Closes the gearbox of a floor cleaner's main brush and carries the free ends of its shafts. Datum: brush axis at the case's rim; x rearward, y up, z out of the case; mm.
- The case's opening is a taut outline round circles at (0, 0) r 9.0, (14.5, 16.1) r 15.9, (19.1, 33.4) r 15.9 and (2, 39) r 12.7. Its wall is about 1.65 at the rim.
- Bosses for ST 2.9 screws, 6.0 across at the rim, stand at (−13.5, 23), (34.5, 22) and (14, 52).
- Steel pins, 2.5 across, end at z 0.9 at the second and third centres. Their gears end at z −1.2.
- The PA6 brush gear ends at z −0.4. Its 5.2 bore needs a bearing there, at up to 1,200 rpm.
- Peak loads: 28 N on the second centre's pin end, 30 N on the brush gear's bearing.
- Room outward: z 4; the screws' heads, which reach z 4.4, have more.
- Greased, some dust. 60,000 a year.

The cover is a bearing as well as a lid. Acetal suits that: it slides well on PA6 and keeps its size in moist air.

A 5 mm stub reaches 4.6 mm into the brush gear's bore, with 0.2 mm of play. 30 N near its middle bends its root with only about 7 MPa. A 2 mm hole down its axis keeps the section even, so it does not sink.

The two pins stand in 2.6 mm blind seats with chamfered mouths, so they find their way in as the cover goes on. The seats' floors are 0.3 mm beyond the pins' ends, which keeps the pins captive without a press fit. Low bosses inside stop 0.3 mm short of the gears.

The plate is 2 mm thick, with bosses outside to z 3 over the pin seats. A 0.7 mm spigot with 0.12 mm of play centres the cover in the opening. It is cut away round the screw bosses and the brush gear. Three 3.2 mm holes take the screws.

The spigot is low for the sake of the second centre's gear, 29.6 mm across, whose tooth tips it overlaps by 0.2 mm. It ends at z −0.7, 0.2 mm short of the inner bosses, so if that gear floats outward, it meets its boss first. A 1 mm spigot would end 0.1 mm beyond the bosses, and the gear would rub on it.

The model, in build123d:

```python
"""Brush case cover. The case's rim, z 0 in the brief, lies at z 107 here."""

import math
from functools import partial
from build123d import *

DRAFT = 1.0
FINE = 0.6
SLIP = 0.1
BOSS = 6.4
CLEAR = 3.2
PINION = (12, 0.6, 0.3)
WHEEL_48 = (48, 0.6, -0.3)
BRUSH_GEAR = (24, 0.6, 0.3)
GEAR_PIN = 2.5
STAGE = (PINION[0] + WHEEL_48[0]) * PINION[1] / 2
GEAR_ROOM, CASE_WALL = 15.7, 2
BRUSH_CASE_Y = (92.5, 107)
BRUSH_MOTOR_AT = (2, 39)
IDLER_ANGLE = 48
BRUSH_EARS = [(-13.5, 23), (34.5, 22), (14, 52)]  # their bosses clear the teeth by 1.1
ADD = Mode.ADD
CUT = Mode.SUBTRACT
ASIDE = Mode.PRIVATE


def way(angle):
    return Vector(math.cos(math.radians(angle)), math.sin(math.radians(angle)))


def heading(v):
    return math.degrees(math.atan2(v.Y, v.X))


def slope(angle):
    return math.tan(math.radians(angle))


def apex(a, ra, b, rb):
    """The point ra from a and rb from b, to the left of a -> b."""
    a, b = Vector(*a), Vector(*b)
    d = (b - a).length
    p = a + way(heading(b - a) + math.degrees(math.acos((ra * ra + d * d - rb * rb) / (2 * ra * d)))) * ra
    return p.X, p.Y


def arc(centre, r, a0, a1):
    return Edge.make_three_point_arc(*(centre + way(a) * r for a in (a0, (a0 + a1) / 2, a1)))


def hull_sketch(circles, grow=0):
    if len(circles) == 1:
        x, y, r = circles[0]
        return Face(Wire.make_circle(r + grow, Plane((x, y, 0))))
    outer = [max(circles, key=lambda c: c[0] * math.cos(t) + c[1] * math.sin(t) + c[2]) for t in (math.radians(k + 0.3) for k in range(360))]
    ring = [(Vector(*c[:2]), c[2] + grow) for k, c in enumerate(outer) if c != outer[k - 1]]
    pairs = list(zip(ring, ring[1:] + ring[:1]))
    normals = [heading(q - p) - math.degrees(math.acos((r - s) / (q - p).length)) for (p, r), (q, s) in pairs]
    edges = []
    for k, ((p, r), (q, s)) in enumerate(pairs):
        edges += [arc(p, r, normals[k - 1], normals[k - 1] + (normals[k] - normals[k - 1]) % 360), Edge.make_line(p + way(normals[k]) * r, q + way(normals[k]) * s)]
    return Face(Wire(edges))


def hull(*circles):
    """A band drawn taut round circles (x, y, r)."""
    return partial(hull_sketch, circles)


def disc(at, d):
    return hull((*at, d / 2))


def discs(places, d):
    return [disc(at, d) for at in places]


def grown(outline, by):
    return [grown(o, by) for o in outline] if isinstance(outline, list) else lambda grow=0: outline(grow + by)


def pad(outlines, z0, z1, draft=FINE, mode=ADD, on=Plane.XY):
    """Extrudes outlines from z0 to z1, narrowing by the draft."""
    solids = []
    for outline in outlines if isinstance(outlines, list) else [outlines]:
        foot, head = on.offset(z0) * outline(0), on.offset(z1) * outline(-abs(z1 - z0) * slope(draft))
        solids.append(Solid.make_loft([foot.outer_wire(), head.outer_wire()], ruled=True) if draft else Solid.extrude(foot, on.z_dir * (z1 - z0)))
    if mode != ASIDE:
        add(solids, mode=mode)
    return solids


def pocket(outlines, z0, z1, draft=FINE, on=Plane.XY):
    return pad(outlines, z0, z1, draft, CUT, on)


def centres(a, b):
    return (a[0] + b[0]) * a[1] / 2


def gear_lid(room, ears, z0, z, clear=()):
    """The cover of a gear case that reaches from z0 to z, with a spigot that locates it in the wall."""
    pad([grown(room, CASE_WALL - 0.2), *discs(ears, BOSS)], z, z + CASE_WALL, 0)
    mouth = grown(room, (z - z0 - CASE_WALL) * slope(0.75) - 0.12)
    with BuildPart(mode=ASIDE) as spigot:
        pad(mouth, z, z - 0.7, 5)  # ends short of the pin bosses, so that a gear meets its boss first
        pocket([grown(mouth, -1.2), *discs(ears, BOSS + 0.6), *clear], z, z - 0.7, -5)
    add(spigot.part)
    pocket(discs(ears, CLEAR), z, z + CASE_WALL, 0)


def bore(at, d, mouth, floor, lead=0.45, angle=20):
    """A straight seat with a lead-in at its mouth."""
    pocket(disc(at, d), mouth, floor, 0)
    pocket(disc(at, d + 2 * lead), mouth, mouth + math.copysign(lead / slope(angle) + 0.1, floor - mouth), angle)


def pin_seat(at, face, top, floor):
    """One end of a gear's pin, which is captive between case and cover."""
    pad(disc(at, 5.6), face, top, DRAFT)
    bore(at, GEAR_PIN + SLIP, top, floor, 0.3, 45)


IDLER = tuple(way(IDLER_ANGLE) * centres(WHEEL_48, BRUSH_GEAR))[:2]
BRUSH_CLUSTER = apex(BRUSH_MOTOR_AT, STAGE, IDLER, STAGE)
BRUSH_ROOM = hull((0, 0, 8.8), (*IDLER, GEAR_ROOM), (*BRUSH_CLUSTER, GEAR_ROOM), (*BRUSH_MOTOR_AT, 12.5))

rim = BRUSH_CASE_Y[1]
with BuildPart() as cover:
    gear_lid(BRUSH_ROOM, BRUSH_EARS, *BRUSH_CASE_Y, clear=[disc((0, 0), 19)])
    pad(discs([BRUSH_CLUSTER, IDLER], 5.6), rim + CASE_WALL, rim + 3)
    for at in (BRUSH_CLUSTER, IDLER):
        pin_seat(at, rim, rim - 0.9, rim + 1.2)
    pad(disc((0, 0), 5), rim, rim - 5)
    pocket(disc((0, 0), 2), rim - 5, rim)

result = cover.part
```
